Where a robot's wrist turns in the mouth of its forearm cover, a gap must be closed against fingers and splashes. The mouth is about 205 mm high and 185 mm wide, and its edge lies 282 mm behind the wrist's centre. The iron fork that turns in it is 90 mm thick, with flat faces above and below; its own body closes the sides from 276 mm on. On each flat face, two M6 threads lie 270 mm behind the wrist's centre and 100 mm apart. The wrist turns 350 degrees either way and must never touch the cover. One piece goes on each face of the fork, which makes 240 a year.

The gap turns with the fork, so what closes it must be round about the turning axis. The two flat faces leave a segment of a disc above and another below, and both pieces are the same. Each is cut from flame-rated ABS plate, since it is a flat-sided block of simple outline.

The outer diameter of 216 mm is larger than the mouth's height and width. The rear face stands 3 mm off the cover's edge, which is the running gap. The disc is 12 mm thick there, and a second step of 176 mm diameter carries on for 8 mm.

Each piece stands 63 mm high on the fork. Two M6 screws go in from the round edge through deep counterbores, with 14 mm of plastic under their heads. They pull straight onto the flat face. Beyond the second step, each counterbore breaks out through the front of the disc as an open groove, about 10 mm wide and 23 mm long. The 3 mm of plastic behind it still closes the mouth. The holes are drilled while the plate is still whole and easy to clamp, and the outline is cut afterwards.

CAD program (OpenSCAD, mm):

```openscad
// Wrist collar.

$fn = 96;

eps = 1;

CLEAR = 6.6;      // M6, ISO 273
SCREW_HEAD = 10;  // M6, ISO 4762

FORK_HALF = 45;

// the stepped ring that closes the sleeve's mouth
COLLAR_X = [-279, -267, -259];
COLLAR_D = [216, 176];

COLLAR_BOLTS = [for (y = [-50, 50]) [-270, y]];
GRIP = 14;
SUNK = 40;

// A disc along x, from x0 to x1, cut off flat at FORK_HALF.
module segment(d, x0, x1) {
    translate([x0, 0, 0])
        rotate([90, 0, 90])
            linear_extrude(x1 - x0)
                intersection() {
                    circle(d = d, $fn = 360);
                    translate([-d / 2, FORK_HALF])
                        square(d);
                }
}

// The through holes and counterbores of bolted joints.
module cleared() {
    for (spot = COLLAR_BOLTS)
        translate([spot[0], spot[1], FORK_HALF]) {
            translate([0, 0, -eps])
                cylinder(d = CLEAR, h = GRIP + 2 * eps);
            translate([0, 0, GRIP])
                cylinder(d = SCREW_HEAD + 2, h = SUNK + eps);
        }
}

difference() {
    union() {
        segment(COLLAR_D[0], COLLAR_X[0], COLLAR_X[1]);
        segment(COLLAR_D[1], COLLAR_X[1] - eps, COLLAR_X[2]);
    }
    cleared();
}
```
